Two halves make the left arm of a toy bee, and this is the rear one; it meets the front half on an upright plane through the centre of the 16 mm shoulder ball, from which all sizes run (mm). Inside the ball they close on an upright shank, 7.6 along the arm and 6 fore and aft at its top, 3.5 above the centre, and growing by 0.6 degrees a side downward. The front half has a peg of 2 by 2.8 at 12 out and a pilot for a 2.2 by 6.5 mm screw at 28 out, and its outline reaches 49 out and is about 26 high at the hand. The ball turns in a 17 mm hole; the hand takes a knock of 17 N downward at 42 out, and a squeeze that puts 2 N m on the shank. Yearly need: 200,000.

ABS suits a visible, hand-held shell that takes a tapping screw, and a half arm open at its flat side leaves a simple two-part mould. The wall is 1.6 mm, but the tips of the two lower fingers are solid and a little over 3 mm deep from the joint. That is twice the wall, so sink marks may show there.

A hollow ball would only touch the shank where the skin meets it. Two level ribs, 1.3 mm thick and 6 mm apart, are therefore cut to the shank's shape. The knock is 17 N × 42 mm = 0.71 N m, or about 120 N at each rib. Shared with the front half, that is some 15 MPa. The squeeze is harder on them: 2 N m on 2.6 mm of rib height presses the shank's edges with roughly 50 MPa, near the limit of ABS, and must be tested.

The peg's hole is 1.94 mm, so the halves grip before the screw goes in. The screw's head sits in a 4.6 mm well at the back, out of sight from the front, 2 mm from the joint.

The part in FreeCAD (millimetres):

```python
"""Left arm back."""

from math import cos, radians, sin, tan
import FreeCAD as App
import Part
from FreeCAD import Vector

RIB_DRAFT = 0.6  # ribs widen to their roots
SMALL_CLEAR = 2.5
SMALL_WELL = 4.6
SHOULDER_Z = 67
SHOULDER_R = 8
ARM = [(2, -5.5, 5.5, 4.4), (9, -7, 8, 5.2), (16, -9.3, 10.8, 5.9), (23, -11.3, 12.3, 6.3), (30, -12, 12.8, 6.3), (36, -10.3, 12.4, 5.5), (40, -6, 11, 4), (42, -1.5, 8.5, 2.2)]
FINGERS = [(37.5, 8, 11.6, 4.5), (37, -0.6, 9.2, 4.3), (35, -5.2, 8.8, 4), (31.5, -9.4, 8.2, 3.7)]  # centre, height, half length, radius
ARM_WALL, ARM_SCREW_U, ARM_SCREW_SEAT = 1.6, 28, 2
ARM_PEG_U, ARM_PEG_D, ARM_RIBS, ARM_RIB_T = 12, 2, (-3.5, 2.5), 1.3
SHANK_W, SHANK_T, SHANK_R, SHANK_TOP = 7.6, 6, 1, 70.5


def peg(d, start, end, draft=RIB_DRAFT):
    """A round post or hole that is d across at start and widens by the draft toward end."""
    way = end - start
    if not draft:
        return Part.makeCylinder(d / 2, way.Length, start, way)
    return Part.makeCone(d / 2, d / 2 + way.Length * tan(radians(draft)), way.Length, start, way)


def peg_y(d, at, y0, y1, draft=RIB_DRAFT):
    return peg(d, Vector(at[0], y0, at[1]), Vector(at[0], y1, at[1]), draft)


def outline(width, height, corner, z):
    """A rectangle centred on the z axis, with rounded corners if corner is not 0."""
    x, y = width / 2 - corner, height / 2 - corner
    centres = [Vector(x, y, z), Vector(-x, y, z), Vector(-x, -y, z), Vector(x, -y, z)]
    if not corner:
        return Part.makePolygon(centres + centres[:1])
    arcs = []
    for i, centre in enumerate(centres):
        turns = [radians(90 * i + angle) for angle in (0, 45, 90)]
        arcs.append([centre + Vector(corner * cos(t), corner * sin(t), 0) for t in turns])
    edges = []
    for i, points in enumerate(arcs):
        edges.append(Part.Arc(*points).toShape())
        edges.append(Part.LineSegment(points[2], arcs[(i + 1) % 4][0]).toShape())
    return Part.Wire(edges)


def rib(width, height, start, end, draft=RIB_DRAFT, corner=0):
    """A rectangular rib or pocket that has its size at start and widens by the draft toward end."""
    way = end - start
    grow = way.Length * tan(radians(draft))
    sections = []
    for z, more in ((0, 0), (way.Length, grow)):
        sections.append(outline(width + 2 * more, height + 2 * more, corner + more if corner else 0, z))
    solid = Part.makeLoft(sections, True, True)
    x_dir = Vector(1, 0, 0)
    solid.Placement = App.Placement(start, App.Rotation(x_dir, way.cross(x_dir), way, "ZXY"))
    return solid


def egg(centre, width, length, height, inset=0.0):
    """An ellipsoid with these half axes along x, y and z."""
    # the poles of the ball go to the y axis
    stretch = App.Matrix(
        0, -(width - inset), 0, centre[0],
        0, 0, length - inset, centre[1],
        -(height - inset), 0, 0, centre[2],
        0, 0, 0, 1)
    return Part.makeSphere(1).transformGeometry(stretch)


def arm_skin(inset=0.0):
    """The right arm along x from its shoulder ball: forearm, palm, thumb and three fingers."""
    sections = []
    for u, low, high, half in ARM[:-1] if inset else ARM:
        turns = [radians(angle) for angle in range(0, 360, 30)]
        points = [Vector(u, (half - inset) * cos(t), (low + high) / 2 + ((high - low) / 2 - inset) * sin(t)) for t in turns]
        curve = Part.BSplineCurve()
        curve.interpolate(Points=points, PeriodicFlag=True, Parameters=[float(i) for i in range(13)])
        sections.append(Part.Wire([curve.toShape()]))
    skin = Part.makeLoft(sections, True, False, False, 8)
    ball = Part.makeSphere(SHOULDER_R - inset)
    ball.Placement = App.Placement(Vector(0, 0, 0), App.Rotation(Vector(-1, 0, 0), Vector(0, 0, 1), Vector(0, 1, 0), "ZXY"))
    skin = skin.fuse(ball)
    for u, z, length, r in FINGERS[:2] if inset else FINGERS:
        skin = skin.fuse(egg((u, 0, z), length, r, r, inset))
    return skin.removeSplitter()


def shank(low):
    """The flat, tapered end of a shoulder lever, which the halves of an arm are closed on."""
    return rib(SHANK_W, SHANK_T, Vector(0, 0, SHANK_TOP), Vector(0, 0, low), corner=SHANK_R)


def arm_half():
    screw, dowel = (ARM_SCREW_U, 0), (ARM_PEG_U, 0)
    half = arm_skin().cut(arm_skin(ARM_WALL))
    half = half.common(Part.makeBox(400, 20, 400, Vector(-200, -20, -200)))

    # ribs that grip the shoulder's shank, and bosses
    inside = [rib(2 * SHOULDER_R, ARM_RIB_T, Vector(0, 0, z), Vector(0, -10, z)) for z in ARM_RIBS]
    inside.append(peg_y(SMALL_WELL + 2.4, screw, 0, -10))
    inside.append(peg_y(ARM_PEG_D + 2, dowel, 0, -10))
    core = arm_skin(ARM_WALL / 2)
    for shape in inside:
        half = half.fuse(shape.common(core))
    half = half.removeSplitter()

    half = half.cut(shank(SHOULDER_Z - SHOULDER_R - 1).translated(Vector(0, 0, -SHOULDER_Z)))
    half = half.cut(peg_y(SMALL_WELL, screw, -ARM_SCREW_SEAT, -10))
    half = half.cut(peg_y(SMALL_CLEAR, screw, 0, -5, 0))
    half = half.cut(peg_y(ARM_PEG_D - 0.06, dowel, 0, -3.4, 0))
    return half.removeSplitter()


result = arm_half().mirror(Vector(0, 0, 0), Vector(1, 0, 0))
Part.show(result)
```
